This part closes a bait boat's underwater motor pod and carries the propeller shaft. Datum: aft face of the motor plate, on the shaft's axis; z aft, y up.

- Motor plate: 41 mm round, dowel holes of 2.6 mm at y ±13.8, sealed by a 34 x 1.5 mm O-ring. Screws into the pod: 2.2 mm at radius 23.2, at 60, 120 and 270 degrees; 2.9 mm at x ±26, which also hold a weed guard with a 37 mm bore.
- Inside turn a 7 mm coupling, up to z = 15, and a 9 mm thrust washer, up to z = 18.6. Two 5 mm screw heads stand 2.1 mm high at x ±8.
- Shaft: 4 mm. Bought bushes, 8 mm across and 6 mm long plus a 12 x 2 mm flange, and 8 x 2 mm lip seals.
- Thrust faces of the flanges: z = 19 and 76.7. Propeller hub from z = 77.6.
- Thrust 5 N either way; lake water outside, dry motor inside.
- 40,000 a year.

One ABS moulding holds both bushes, so the shaft's line does not depend on how parts are screwed together. A 3 mm flange carries the ears and lugs for the screws. From it a cone narrows over the coupling and runs into a tube, 13.4 mm across at its root and 12.2 mm at its end.

Each end of the tube has a seat 8.2 mm long, for a lip seal and then a bush. Both seats are reamed to 7.95 mm after moulding, because shrinkage would leave neither the fit nor the line true. The bushes' middles are about 50 mm apart, and the propeller's is only 12 mm beyond the aft one. The bore between them clears the shaft by about 1 mm and holds grease.

The O-ring's seat is 1.15 mm deep, which squeezes the 1.5 mm cord by 23%. Two moulded 2.5 mm dowels centre the plate, and a 36.7 mm ring centres the guard.

CAD program (FreeCAD, mm):

```python
"""Pod cap. Its flange lies on the motor plate at z = 0."""

import math
import FreeCAD as App
import Part
from FreeCAD import Vector

CLEAR_22 = 2.5
CLEAR_29 = 3.3
POD_RING = (34, 1.5)
POD_END = 397
POD_BORE = 33
RING_SEAT = 1.15
POD_EAR_Y, POD_EAR_D = 26, 7.4
LUG_R = 23.2
LUG_D = 5.8
LUG_ANGLES = (60, 120, 270)
PLATE_T, DOWEL_Y, DOWEL_D = 2, 13.8, 2.5
CAP_T, CAP_D, CUP_END, TUBE_END = 3, 41, 420, 473.7
CAP_X = POD_END + PLATE_T
GUARD_WALL = 2
BUSH_SEAT = 7.95
SEAT_L = 8.2


def tan(degrees):
    return math.tan(math.radians(degrees))


def sin(degrees):
    return math.sin(math.radians(degrees))


def cos(degrees):
    return math.cos(math.radians(degrees))


def polar(radius, angle):
    return Vector(radius * cos(angle), radius * sin(angle), 0)


def turned(points):
    """A body of revolution about z from its half section (r, z)."""
    corners = [Vector(r, 0, z) for r, z in points]
    face = Part.Face(Part.makePolygon(corners + corners[:1]))
    return face.revolve(Vector(0, 0, 0), Vector(0, 0, 1), 360)


def taper(d, z0, z1, draft=1.0, at=(0, 0)):
    """A round boss or core pin, d across at z0, that narrows by its draft toward z1."""
    high = abs(z1 - z0)
    return Part.makeCone(d / 2, d / 2 - high * tan(draft), high, Vector(*at, z0), Vector(0, 0, z1 - z0))


def pod_ears():
    return [Vector(x, 0, 0) for x in (-POD_EAR_Y, POD_EAR_Y)]


def pod_lugs():
    return [polar(LUG_R, a) for a in LUG_ANGLES]


def pod_flange():
    """The outline of motor plate and cap: ears for the guard's screws and lugs for the cap's own."""
    radius, fillet = CAP_D / 2, 1.2
    arms = [(a, POD_EAR_Y, POD_EAR_D / 2) for a in (0, 180, 360)]
    arms = sorted(arms + [(a, LUG_R, LUG_D / 2) for a in LUG_ANGLES])

    def half_angle(w):
        """From an arm's axis to the end of its fillet on the round."""
        return math.degrees(math.asin((w + fillet) / (radius + fillet)))

    edges = []
    for (a, reach, w), (next_a, _, next_w) in zip(arms, arms[1:]):
        turn = App.Rotation(Vector(0, 0, 1), a)
        half = half_angle(w)
        centre = polar(radius + fillet, half)
        foot = polar(radius, half)
        side = Vector(centre.x, w, 0)
        middle = centre + ((foot + side) * 0.5 - centre).normalize() * fillet

        def place(x, y):
            return turn.multVec(Vector(x, y, 0))

        start, stop = polar(radius, a - half), polar(radius, a + half)
        next_start = next_a - half_angle(next_w)
        edges += [
            Part.Arc(start, place(middle.x, -middle.y), place(side.x, -w)).toShape(),
            Part.LineSegment(place(side.x, -w), place(reach, -w)).toShape(),
            Part.Arc(place(reach, -w), place(reach + w, 0), place(reach, w)).toShape(),
            Part.LineSegment(place(reach, w), place(side.x, w)).toShape(),
            Part.Arc(place(side.x, w), place(middle.x, middle.y), stop).toShape(),
            Part.Arc(stop, polar(radius, (a + half + next_start) / 2), polar(radius, next_start)).toShape(),
        ]
    return Part.Face(Part.Wire(edges))


def ring_seat():
    """The outer radius of the seats in which an O-ring lies against each face of the motor plate."""
    return POD_RING[0] / 2 + POD_RING[1] + 0.1


cup, end, seat = CUP_END - CAP_X, TUBE_END - CAP_X, BUSH_SEAT / 2
pilot = CAP_D / 2 - GUARD_WALL - 0.15
outside = [(13.3, 1), (13.2, CAP_T), (8.8, cup + 1), (6.7, cup + 3), (6.1, end)]
inside = [(seat + 0.3, end), (seat, end - 0.4), (seat, end - SEAT_L), (3.3, end - SEAT_L), (3.05, (cup + end) / 2), (3.3, cup + SEAT_L), (seat, cup + SEAT_L), (seat, cup + 0.4), (seat + 0.3, cup),
          (6.5, cup), (11, CAP_T), (11.1, 0), (13.3, 0)]

cap = pod_flange().extrude(Vector(0, 0, CAP_T))
holes = [Part.makeCylinder(CLEAR_29 / 2, CAP_T, p) for p in pod_ears()]
holes += [Part.makeCylinder(CLEAR_22 / 2, CAP_T, p) for p in pod_lugs()]
for hole in holes:
    cap = cap.cut(hole)
cap = cap.cut(Part.makeCylinder(12, CAP_T))
cap = cap.fuse(turned(outside + inside)).removeSplitter()
cap = cap.fuse(turned([(pilot, CAP_T), (pilot, CAP_T + 2), (pilot - 0.4, CAP_T + 2.5), (pilot - 1.6, CAP_T + 2.5), (pilot - 1.7, CAP_T)])).removeSplitter()  # the guard's pilot
groove = Part.makeCylinder(ring_seat(), RING_SEAT).cut(Part.makeCylinder(POD_BORE / 2 + 0.1, RING_SEAT))
cap = cap.cut(groove)
cap = cap.multiFuse([taper(DOWEL_D, 0, 0.2 - PLATE_T, 1, (0, y)) for y in (-DOWEL_Y, DOWEL_Y)])

result = cap.removeSplitter()
Part.show(result)
```
